The thumb of a prosthetic hand bends only at its knuckle. This part encloses the motor and carries the thumb's tip. Positions are from the knuckle pivot, x along the motor, z toward the back.

- Motor: 10 mm in diameter, axis at z = 15, reaching to x = 37. Its two leads are soldered to the rear end and must come back to the knuckle.
- Bracket: a flat face at x = 3, round over the motor with a 7.8 mm radius, with M2 threads at y = ±4.3, z = 5.6, and a groove for each lead at y = ±5.8, z = 9.3.
- A gear sector turns past the middle of that face, as far as x = 5.4. The closed thumb stops with this part's lower edge, at z = 3.3, on that sector's toe, which then lies under the edge from x = 5.2 to 7.
- Tip: two cheeks 8.3 mm apart, held by two M2 × 12 screws across the thumb at x = 46.5, z = 15.5 and 10.7. It must not move.
- Load: 14 N at the end of the tip, 38 mm beyond those screws.
- The outside is seen and handled. 250 a year.

With no joint to make, the front can be a solid nose with two flats, 8 mm apart, that slips between the tip's cheeks. The two cross screws stand 4.8 mm apart and hold the tip against turning: 14 N × 38 mm / 4.8 mm is about 110 N on each. Each hole is clear on one side and threaded on the other, so the screw pulls one cheek tight against the nose.

The motor's bore is 10.1 mm and ends at x = 37.8. Below it runs a 4.5 mm channel that brings the leads back. The walls go down to about 1.1 mm round the motor and 0.85 mm under the channel, and milled 7075 aluminium keeps them stiff.

A 4.5 mm thick flange takes two M2 screws into the bracket, with a window for the gear sector.

It is bored from the flange, so motor and screws share one set-up. The two halves are then ball-milled and anodised black.

CAD program (build123d, mm):

```python
"""Thumb housing."""

import math
from bisect import bisect
from collections import namedtuple
from itertools import accumulate
from build123d import *

PX = (1, 0, 0)
NY = (0, -1, 0)
SIDES = (1, -1)
PITCH = {1.6: 0.35, 2: 0.4, 2.5: 0.45, 3: 0.5, 6: 0.5, 8: 0.5}  # M6 and M8 are fine threads
Bore = namedtuple("Bore", "at along d depth kind through lead", defaults=("drill", True, 0))
MOTOR_Z = 15
MOTOR_D = 10
MOTOR_FACE = -5
MOTOR_L = 42
SHORT_HOUSING = 8
SHORTER = {"index": 0, "middle": 0, "ring": 0, "little": SHORT_HOUSING, "thumb": -4}
BOND_FIT = 0.02
SEAM_X = 3
FLANGE_R, FLANGE_X, FLANGE_LOW, FLANGE_SCREW = 7.5, 7.5, 3.3, (4.3, 5.6)
WIRE_Z = 9.3
PIP_X, PIP_Z, PIP_D, NOSE_R, NOSE_W = 42.5, 14, 2, 6.5, 11.5
NECK_X = -4.1
NECK_W = 9
THUMB_NECK_W = 8
HOUSING_ROWS = [(6, -7, 7, 7, 22, 2, 15), (22, -6.5, 6.5, 7, 21.5, 2, 15), (36, -6.2, 6.2, 7, 21.1, 2.1, 14.8), (PIP_X + NOSE_R, -6.4, 6.4, 7.3, 20.6, 2.8, 14)]
CHANNEL_D = 4.5
CHANNEL_Z = 10.1
WINDOW_X = 5.7
FAIRLEAD_R = 1.2
ROLLER_AT = (-9, -7)
ROLLER_L = 4
EAR_R = 1.8
EAR_W = 6.4
SPRING_PIN = (3.6, 3)
SPRING_D = 3.2
SMALL_PIN_D = 1
CHEEK_DISC = 6
THUMB_JOINT_SCREWS = (1.5, -3.3)


def section(x, y0, y1, z0, z1, n, mid, slope, side):
    """The outline across X at x: y0 to y1 wide at height mid, z0 to z1 high. n: 2 an ellipse, 3 full, 6 nearly square; (above, below) if they differ. Both halves lean in from mid by slope, the draft."""
    y, half, edges = (y0 + y1) / 2, (y1 - y0) / 2, []
    for high, power in zip((z1 - mid, z0 - mid), n if isinstance(n, tuple) else (n, n)):
        if abs(high) < 1e-6:
            edges.append(Edge.make_line((x, y1, mid), (x, y0, mid)))
            continue
        lean = min(slope * abs(high), 0.6 * half)
        turns = [k * math.pi / 400 for k in range(401)]
        rise = [abs(math.sin(t)) ** (2 / power) if 0 < k < 400 else 0 for k, t in enumerate(turns)]
        fine = [Vector(x, y + (half - lean * r) * math.copysign(abs(math.cos(t)) ** (2 / power), math.cos(t)), mid + high * r) for t, r in zip(turns, rise)]
        run = [0, *accumulate((b - a).length for a, b in zip(fine, fine[1:]))]
        spots = [(bisect(run, s := run[-1] * k / 12) - 1, s) for k in range(1, 12)]
        points = [fine[0], *(fine[i] + (fine[i + 1] - fine[i]) * ((s - run[i]) / (run[i + 1] - run[i])) for i, s in spots), fine[-1]]
        ways = [Vector(0, -lean, way * high).normalized() * (run[-1] / 12) for way in (1, -1)]
        edges.append(Edge.make_spline(points, ways, parameters=list(range(13)), scale=False))
    return Wire([edges[side < 0], Edge.make_line((x, y0, mid), (x, y1, mid))] if side else edges)


def rounded(s, depth, how):
    """Rows that close the end s over depth: a "dome", a barrel about "y" or "z" (which narrows at its tip, for draft), or "flat" with an edge of that radius."""
    x, y0, y1, z0, z1, n, mid = s
    y, out = (y0 + y1) / 2, []
    for f in (0.12, 0.2, 0.3, 0.4, 0.5, 0.6, 0.7, 0.8, 0.87, 0.93, 0.97, 0.99, 1):
        fy, fz = {"dome": (f, f), "y": (1, f), "z": (f, 1 - (1 - f) ** 4 * 1.3), "flat": (1, 1)}[how]
        edge = abs(depth) * (1 - f) * (how == "flat")
        out.append((x + depth * (1 - math.sqrt(1 - f * f)), y + (y0 - y) * fy + edge, y + (y1 - y) * fy - edge, mid + (z0 - mid) * fz + edge, mid + (z1 - mid) * fz - edge, n, mid))
    return out


def even(rows):
    """Rows at even steps, on curves that pass through the given ones and never overshoot them: a loft through uneven sections bulges."""
    flat = [(*r[:5], *(r[5] if isinstance(r[5], tuple) else (r[5], r[5])), r[6]) for r in rows]
    steps = [math.hypot(b[0] - a[0], max(abs(v - u) for u, v in zip(a[1:5], b[1:5]))) for a, b in zip(flat, flat[1:])]
    rates = [[(v - u) / h for u, v in zip(a, b)] for a, b, h in zip(flat, flat[1:], steps)]
    slopes = [rates[0], *([2 * p * q / (p + q) if p * q > 0 else 0 for p, q in zip(a, b)] for a, b in zip(rates, rates[1:])), rates[-1]]
    out, count = [], min(max(round(sum(steps) / 15), 20), 40)
    for i in range(count):
        s, k = i * sum(steps) / (count - 1), 0
        while k < len(steps) - 1 and s > steps[k]:
            s, k = s - steps[k], k + 1
        t, h = s / steps[k], steps[k]
        r = [(1 + 2 * t) * (1 - t) ** 2 * a + t * (1 - t) ** 2 * h * p + t * t * (3 - 2 * t) * b + t * t * (t - 1) * h * q for a, b, p, q in zip(flat[k], flat[k + 1], slopes[k], slopes[k + 1])]
        out.append((*r[:5], (r[5], r[6]), r[7]))
    return out


def laid(rows, wall, start, end, past):
    rows = [(*r[:5], r[5] if len(r) > 5 else 2.5, r[6] if len(r) > 6 else (r[3] + r[4]) / 2) for r in rows]
    if wall:
        slope = lambda k, i: (rows[min(k + 1, len(rows) - 1)][i] - rows[max(k - 1, 0)][i]) / (rows[min(k + 1, len(rows) - 1)][0] - rows[max(k - 1, 0)][0])
        rows = [(r[0], *(r[i] + wall * math.hypot(1, slope(k, i)) * (1 if i % 2 else -1) for i in range(1, 5)), *r[5:]) for k, r in enumerate(rows)]
    for way, how in ((1, start), (-1, end)):
        first, rest = (rows[0], rows[1:]) if way > 0 else (rows[-1], rows[-2::-1])
        first = (first[0] + way * (wall if how else -past * bool(wall)), *first[1:])
        rows = ((rounded(first, way * max(how[0] - wall, 1), how[1]) if how else [first]) + rest)[::way]
    return even(rows)


def body(rows, wall=0.0, start=None, end=None, side=0, past=1.0, draft=0.0, at=Plane.XY):
    """A smooth solid along X through rows (x, y0, y1, z0, z1, n, mid); n and mid may be left off; mid = z0 (a flat bottom) is for solid bodies with square or dome ends only.
    start, end: (depth, "dome", "y", "z" or "flat") closes that end inside the first or last x, round or with an edge radius, and the next row lies further in than depth; None cuts it square and leaves it open.
    With wall: the room inside, which runs past an open end. side: 1 or -1 gives only what lies above or below mid; a room then reaches 1 past it, so that a half shell is the one less the other. at: where X, Y and Z lie."""
    rows = [(*r[:6], r[6] - side * bool(wall)) for r in laid(rows, wall, start, end, past)]
    near = [(rows[max(k - 1, 0)], rows[min(k + 1, len(rows) - 1)]) for k in range(len(rows))]
    steep = [min(math.hypot(1, max(abs(b[1] - a[1]), abs(b[2] - a[2])) / (b[0] - a[0])), 4) for a, b in near]
    return Solid.make_loft([at * section(*r, math.tan(math.radians(draft)) * s, side) for r, s in zip(rows, steep)])


CUT = Mode.SUBTRACT


def side_plane(y):
    """A sketch plane for X and Z at that y; extrusions from it run toward -Y."""
    return Plane.XZ.offset(-y)


def slab(x0, x1, y0, y1, z0, z1, mode=Mode.ADD):
    add(Solid.make_box(abs(x1 - x0), abs(y1 - y0), abs(z1 - z0), Plane((min(x0, x1), min(y0, y1), min(z0, z1)))), mode=mode)


def rod(at, along, d, length, mode=Mode.ADD):
    add(Solid.make_cylinder(d / 2, length, Plane(origin=at, z_dir=along)), mode=mode)


def pilot_of(hole):
    """Diameter and depth of the drill that goes before a tap or reamer."""
    if hole.kind == "tap":
        return round(hole.d - PITCH[hole.d], 2), hole.depth + 1.6 * PITCH[hole.d]
    return round(hole.d - (0.5 if hole.d > 13 else 0.2), 1), hole.depth + 0.6


def bores(*holes):
    for hole in holes:
        mouth = Plane(origin=hole.at, z_dir=hole.along)
        if hole.lead or hole.kind == "sink":
            add(Solid.make_cone(hole.d / 2 + hole.lead, 0.3, hole.d / 2 + hole.lead - 0.3, mouth), mode=CUT)
        if hole.kind == "sink":
            continue
        rod(mouth.offset(-0.02).origin, hole.along, hole.d, hole.depth + 0.02, CUT)
        if not hole.through and hole.kind in ("tap", "ream"):
            rod(hole.at, hole.along, *pilot_of(hole), CUT)


def shortened(rows, by, beyond):
    return [(r[0] - by * (r[0] > beyond), *r[1:]) for r in rows]


def knuckle_outline(radius, low, drop=0.0):
    """The section of the flange: round over the motor, straight down to low."""
    with BuildSketch() as outline:
        with Locations((0, MOTOR_Z - drop)):
            Circle(radius)
            Rectangle(2 * radius, MOTOR_Z - drop - low, align=(Align.CENTER, Align.MAX))
        if low:
            fillet(outline.vertices().group_by(Axis.Y)[0], 2.2)
    return outline.sketch


def housing_holes(short):
    x, deep = PIP_X - short, MOTOR_FACE + MOTOR_L - max(short, 0) + 0.8 - SEAM_X
    finger = [Bore((x, NECK_W / 2, PIP_Z), NY, PIP_D + BOND_FIT, NECK_W, "ream"),
              *[Bore((x + ROLLER_AT[0], s * EAR_W / 2, PIP_Z + ROLLER_AT[1]), (0, -s, 0), SMALL_PIN_D, 1.5) for s in SIDES],
              *[Bore((x + SPRING_PIN[0], s * NECK_W / 2, PIP_Z + SPRING_PIN[1]), (0, -s, 0), 1.05, NECK_W / 2) for s in SIDES]]
    thumb = [Bore((x, s * THUMB_NECK_W / 2, PIP_Z + z), (0, -s, 0), d, THUMB_NECK_W / 2, kind) for z in THUMB_JOINT_SCREWS for s, d, kind in ((1, 2.05, "drill"), (-1, 2, "tap"))]
    return [Bore((SEAM_X, 0, CHANNEL_Z), PX, CHANNEL_D, deep, "flat", False),
            Bore((SEAM_X, 0, MOTOR_Z), PX, MOTOR_D + 0.1, deep, "flat", False, 0.3),
            *[Bore((SEAM_X, s * FLANGE_SCREW[0], FLANGE_SCREW[1]), PX, 2.2, FLANGE_X - SEAM_X) for s in SIDES],
            *(finger if short >= 0 else thumb)]


short = SHORTER["thumb"]

x = PIP_X - short
roller = (x + ROLLER_AT[0], PIP_Z + ROLLER_AT[1])
with BuildPart() as housing:
    with BuildSketch(Plane.YZ.offset(SEAM_X)):
        add(knuckle_outline(FLANGE_R, FLANGE_LOW))
    extrude(amount=FLANGE_X - SEAM_X)
    add(body(shortened(HOUSING_ROWS, short, 20), end=(NOSE_R, "dome")))
    for s in SIDES:  # flats for the tip's cheeks
        slab(x - CHEEK_DISC - 0.5, x + NOSE_R, s * (NOSE_W if short >= 0 else THUMB_NECK_W) / 2, s * 8, 0, 24, CUT)
        slab(x + NECK_X, x + NOSE_R, s * NECK_W / 2, s * 8, 0, 24, CUT)
    if short >= 0:  # a finger: the thumb has no tendon
        with BuildSketch(side_plane(EAR_W / 2)):  # the roller's ears
            with Locations((roller[0], roller[1] + 1.2)):
                SlotCenterToCenter(2.4, 2 * EAR_R, rotation=90)
        extrude(amount=EAR_W)
        with BuildSketch(side_plane(8)):  # room for the tendon pin
            Polygon((x - 7, 4), (x + 8, 4), (x + 8, PIP_Z - 1.7), (x - 5.2, PIP_Z - 1.7), (x - 5.2, 9), (x - 7, 6.9), align=None)
        extrude(amount=16, mode=CUT)
        slab(roller[0] - 2.8, x - 4, -ROLLER_L / 2 - 0.1, ROLLER_L / 2 + 0.1, 4, CHANNEL_Z, CUT)
        with BuildSketch(Plane.XY.offset(PIP_Z + 5.2)):  # spring slot
            with Locations((x + 4.5, 0)):
                SlotOverall(12, SPRING_D + 0.5)
        extrude(amount=-8, mode=CUT)
        with BuildSketch(side_plane(CHANNEL_D / 2 + 0.05)):  # the tendon runs over this round edge
            with Locations((WINDOW_X + FAIRLEAD_R, CHANNEL_Z - CHANNEL_D / 2 - FAIRLEAD_R + 0.05)):
                Rectangle(FAIRLEAD_R, 3, align=(Align.MAX, Align.MIN))
                Circle(FAIRLEAD_R, mode=CUT)
        extrude(amount=CHANNEL_D + 0.1, mode=CUT)
    slab(SEAM_X, WINDOW_X, -CHANNEL_D / 2 - 0.05, CHANNEL_D / 2 + 0.05, FLANGE_LOW, CHANNEL_Z + 1, CUT)  # window for the gear sector
    with BuildSketch(Plane.YZ.offset(SEAM_X)):  # the leads cross to the sides here
        with Locations((0, WIRE_Z + 0.2)):
            RectangleRounded(13, 2.8, 1.1)
    extrude(amount=FLANGE_X - SEAM_X - 1, mode=CUT)
    slab(FLANGE_X - 1.6, FLANGE_X, -8, 8, MOTOR_Z + 6.1, 24, CUT)  # slot across the back of the flange
    bores(*housing_holes(short))

result = housing.part
```
